- Two of these plates, one above and one below, hold the base eye of a steering cylinder on a hinged mining vehicle. There are two cylinders.
- Datum: the axis of the upright pin, 40 mm across.
- The eye is 45 mm wide and turns between the plates.
- The frame's side plate, 30 mm thick, stands 80 mm from the pin's axis and parallel to the vehicle's length.
- The cylinder, bore 80, pushes with 106 kN at 210 bar and pulls with 72 kN, always within 10° of the vehicle's length. Each plate takes half.
- The load reverses with every turn of the wheel; mud and grit.
- 240 a year.

The cylinder pulls along the side plate, so the lug is a short cantilever bent in its own plane, and its root matters most. With 53 kN at 80 mm, a root 104 wide and 20 thick sees 4.24 kN m / 36,050 mm³ = 118 MPa. S355 of this thickness yields at 345, so the plate won't bend.

The weld at the root is the weak spot, because the load reverses. The pull adds 36 kN × 80 mm / 36,050 mm³ = 80 MPa the other way, so the root swings by 198 MPa between full push and full pull. Two plain fillets with a throat of 7 would see 198 × 20 / 14 = 283 MPa and crack from their roots (class 36) after some 4,000 such swings. A fully penetrated weld (class 71) bears about 90,000, or 25 a day for ten years. The foot is drawn square: before welding it must be bevelled at 45° from both faces, 10 mm deep each, and then welded through.

Towards the pin the bending fades, so straight flanks run from the root as tangents to a 45 mm radius. That leaves 25 mm of steel round the hole. The pin bears on it with 53,000 / (40 × 20) = 66 MPa.

The blank is laser-cut and the hole then bored to 40, because a cut edge is too rough for a pin whose load reverses. The shape is symmetrical, so one blank serves above, below, left and right.

The part in CadQuery (millimetres):

```python
"""Steering lug."""

import math
import cadquery as cq


def polar(radius, angle):
    return (radius * math.cos(math.radians(angle)), radius * math.sin(math.radians(angle)))


LUG_T = 20
RAM_PIN = 40
RAIL_IN = 370
STEER_BASE = (-700, 290)


def lug(radius, reach, foot, thickness, pin):
    """A plate round a pin at the origin; its flanks run as tangents to a foot at x = -reach."""
    toe = foot / 2
    x, y = polar(radius, math.degrees(math.atan2(toe, -reach) - math.acos(radius / math.hypot(reach, toe))))
    return (
        cq.Workplane("XY")
        .moveTo(x, y)
        .lineTo(-reach, toe)
        .lineTo(-reach, -toe)
        .lineTo(x, -y)
        .threePointArc((radius, 0), (x, y))
        .close()
        .moveTo(0, 0)
        .circle(pin / 2)
        .extrude(thickness)
    )


result = lug(45, RAIL_IN - STEER_BASE[1], 104, LUG_T, RAM_PIN)
```
